One of two identical parts that hold the mast of a pallet wrapping robot between them, and by which the robot is hoisted. Datum: where the mast's front face meets the frame's top.

- Mast: 11 mm holes in its side, 20 behind the datum, 165 and 500 up.
- Frame top: 6 mm plate, from 128 ahead to 154 behind. At its front edge, the wall of a steel box tube rises 33 above it.
- Hoisting beam: its end is a tab 10 x 30 (upright), centred 134 ahead and 430 up.
- Lift gearmotor on one of the two: 22 mm shaft 61.4 behind and 65 up; four M6 screws on a 76 mm square round it.
- A cover lies 475 up, and ends 10 ahead of the mast.
- Worst load: 4.0 kN upward from the beam, at twice the rated lift.
- 600 a year.

One flat profile can do all three jobs, so I laser-cut it from 8 mm S235 and weld it to the frame.

An ear reaches forward to the beam, with a slot of 10.3 x 30.3 mm for its tab. The weakest section lies just under the ear, where the plate would be 88 mm wide with a sharp inner corner. The pull acts 176 mm from its middle: 4,000 x 176 / 10,325 mm³ = 68 MPa, plus 6 in tension. A 30 mm radius eases that corner and leaves 92 mm at the narrowest, so the nominal stress is a little lower. At the corner's edge the stress still peaks above it, but even twice the 74 MPa in all is 148, and S235 yields at 235.

The pull runs 6 mm ahead of the box tube's wall. Taken by the frame's top alone, it would bend a 6 mm plate. A toe 25 mm high therefore runs forward along the frame and is welded to the tube, with a 6 mm snipe at its lower corner.

The motor's screw holes are tapped in the plate. Both plates have them, so left and right are the same piece.

The part in FreeCAD (millimetres):

```python
"""Mast cheek. Its ear carries the lifting beam, and its toe takes that load to the box tube (POCKET).

The origin is on the floor under the rear axle, with x rearward and z up. The brief's datum is at x = -8, z = 235.
"""

import math
import FreeCAD as App
import Part
from FreeCAD import Vector

BOTH = (-1, 1)
CLEAR = {3: 3.4, 4: 4.5, 5: 5.5, 6: 6.6, 8: 9, 10: 11, 12: 13.5}
POCKET_X = (-437, -211)
POCKET_W = 150
FRAME_X0 = POCKET_X[1] + POCKET_W / 2
FRAME_TOP = 235
TRACK_X = 131
CHEEK_T, MAST_BOLTS = 8, [(12, 400), (12, 735)]
HOIST_AT = Vector(-142, 15, 675)
BEAM_T, BEAM_H, BEAM_TAB, BEAM_Z, BEAM_PLAY = 10, 70, 30, 665, 0.3
EAR_TIP, TOE_H, TOE_SNIPE = HOIST_AT.x - 23, 25, 6  # of the mast's cheeks
TROLLEY_T = 20
LIFT_TIP_R = 29.9
BELT_T = 2.4
CLAMP_T = 35.3
LIFT_X = TRACK_X - TROLLEY_T / 2 - CLAMP_T - BELT_T - LIFT_TIP_R
LIFT_Z = 300
LIFT_FLANGE = [(LIFT_X + a * 38, LIFT_Z + b * 38) for a in BOTH for b in BOTH]


def outline(points):
    """A face at y = 0 of corners (x, z) or (x, z, radius)."""
    corners = []
    for before, p, after in zip([points[-1], *points], points, [*points[1:], points[0]]):
        at, radius = Vector(p[0], 0, p[1]), p[2] if len(p) > 2 else 0
        if not radius:
            corners.append([at])
            continue
        a, b = ((Vector(q[0], 0, q[1]) - at).normalize() for q in (before, after))
        half = a.getAngle(b) / 2
        setback = radius / math.tan(half)
        middle = (a + b).normalize() * (radius / math.sin(half) - radius)
        corners.append([at + a * setback, at + middle, at + b * setback])
    edges = []
    for corner, following in zip(corners, corners[1:] + corners[:1]):
        if len(corner) == 3:
            edges.append(Part.Arc(*corner).toShape())
        edges.append(Part.LineSegment(corner[-1], following[0]).toShape())
    return Part.Face(Part.Wire(edges))


def holes(spots, d, depth):
    return [Part.makeCylinder(d / 2, depth, Vector(u, 0, v), Vector(0, 1, 0)) for u, v in spots]


(x, _), (_, high) = MAST_BOLTS
front, over, under, toe_top = x - 22, BEAM_Z + BEAM_H / 2, BEAM_Z - BEAM_H / 2, FRAME_TOP + TOE_H
ear = [(front, over, 8), (EAR_TIP, over, 10), (EAR_TIP, under, 10), (-120, under, 40), (front, 595, 30)]
toe = [(-58, 308, 40), (-110, toe_top, 20), (FRAME_X0, toe_top), (FRAME_X0, FRAME_TOP + TOE_SNIPE), (FRAME_X0 + TOE_SNIPE, FRAME_TOP)]
cheek = outline([(135, FRAME_TOP), (135, 420), (60, 650), (x + 15, high + 22, 17), (front, high + 22, 17), *ear, *toe]).extrude(Vector(0, CHEEK_T, 0))

slot_w, slot_h = BEAM_T + BEAM_PLAY, BEAM_TAB + BEAM_PLAY
slot = Part.makeBox(slot_w, CHEEK_T, slot_h, Vector(HOIST_AT.x - slot_w / 2, 0, BEAM_Z - slot_h / 2))
cheek = cheek.cut([
    slot,
    *holes(MAST_BOLTS, CLEAR[10], CHEEK_T),
    *holes([(LIFT_X, LIFT_Z)], 30, CHEEK_T),
    *holes(LIFT_FLANGE, 6, CHEEK_T),
])

result = cheek
Part.show(result)
```
